A servo motor stands on an 8 mm steel shelf and drives a belt below it. Once the frame is closed, nobody can get a spanner under the shelf. We need something under there for the motor's screws to pull against, and it must move with the motor while the belt is tensioned over 8 mm of travel. It must also stay in place when the motor is lifted out.

Measured from the motor's axis and the shelf's underside: the motor flange is 100 mm square, with four M8 screws on a 115 mm circle. Its pulley, 66 mm over the flange, goes down through the shelf with the motor. The motor's spigot, 95 mm across, goes 6 mm down into the shelf. The belt's upper edge runs 16 mm below the shelf. The shelf is slotted to suit. Peak motor torque is 19 N m on a pulley of 61 mm pitch diameter. 120 a year.

One plate with threads does the work of four loose nuts. I cut it by laser from 8 mm S235, 172 x 126 mm, and tap it. Eight millimetres gives an M8 screw one diameter of thread and leaves 8 mm over the belt.

The middle hole is 76 mm, so the 66 mm pulley drops through with 5 mm to spare all round. The wider spigot ends within the shelf, 2 mm above the plate. Between that hole and the motor's screw holes there is still 15 mm of metal.

Two more M8 threads lie 74 mm either side of the axis, outside the 100 mm motor flange. Screws in these hold the plate to the shelf while the motor is out, and they can be reached from above. The belt's working pull is 19 / 0.0305 = 620 N at peak torque. Its tension adds to that: with 310 N left in the slack side and 930 N in the tight one, the belt draws on the motor with 1240 N. The clamped faces hold this by friction: four M8 screws at 10 kN each give 4 x 10 000 x 0.1 = 4000 N. The plate has no locating pins, because it has to slide.

CAD program (build123d, mm):

```python
"""Nut plate. Under the shelf, for the base motor, so that its belt is tensioned from above.
The origin is on the motor's axis, in the plate's lower face; the shelf's underside is at z = 8."""

import math
from build123d import *

X, Y, Z = Vector(1, 0, 0), Vector(0, 1, 0), Vector(0, 0, 1)
SIDES = (1, -1)  # toward +x and -x
CUT = Mode.SUBTRACT
PULLEY_AT = 20
BASE_MOTOR = dict(square=100, long=200, spigot=95, bolts=115, m=8, shaft=19, flange=12, shoulder=PULLEY_AT, stack=0.45)
NUT_PLATE = (172, 126, 8)
NUT_PLATE_BORE = 76
HOLD_X = 74


def level(z):
    return Plane.XY.offset(z)


def at(point, z=Z, x=None):
    z = Vector(z).normalized()
    return Plane(point, x_dir=x or (X if abs(z.X) < 0.9 else Y).cross(z).cross(-z), z_dir=z).location


def polar(r, degrees, z=0):
    return Vector(r * math.cos(math.radians(degrees)), r * math.sin(math.radians(degrees)), z)


def circle_of(pattern, z=0):
    """The holes of a (diameter, count) bolt circle, half a step off the x axis."""
    return [polar(pattern[0] / 2, (k + 0.5) * 360 / pattern[1], z) for k in range(pattern[1])]


def outline(points):
    """A closed outline; a third number rounds that corner."""
    with BuildSketch() as sketch:
        Polygon(*[tuple(p)[:2] for p in points], align=None)
        for p in points:
            if len(p) > 2:
                fillet(sketch.vertices().sort_by_distance((p[0], p[1], 0))[0], p[2])
    return sketch.sketch


def box_of(x0, x1, y0, y1, r=0):
    return [(x, y, r) if r else (x, y) for x, y in ((x0, y0), (x1, y0), (x1, y1), (x0, y1))]


def slab(plane, shape, thickness, mode=Mode.ADD):
    extrude(plane * (outline(shape) if isinstance(shape, list) else shape), amount=thickness, dir=plane.z_dir, mode=mode)


def drill(points, out, d, depth):
    with Locations([at(p, out) for p in points]):
        Cylinder(d / 2, depth, align=(Align.CENTER, Align.CENTER, Align.MAX), mode=CUT)


HOLD_SCREWS = [X * s * HOLD_X for s in SIDES]

long, wide, t = NUT_PLATE
with BuildPart() as part:
    slab(level(0), box_of(-long / 2, long / 2, -wide / 2, wide / 2, 10), t)
    drill([Z * t], Z, NUT_PLATE_BORE, t)
    drill(circle_of((BASE_MOTOR["bolts"], 4)) + HOLD_SCREWS, -Z, 8, t)

result = part.part
```
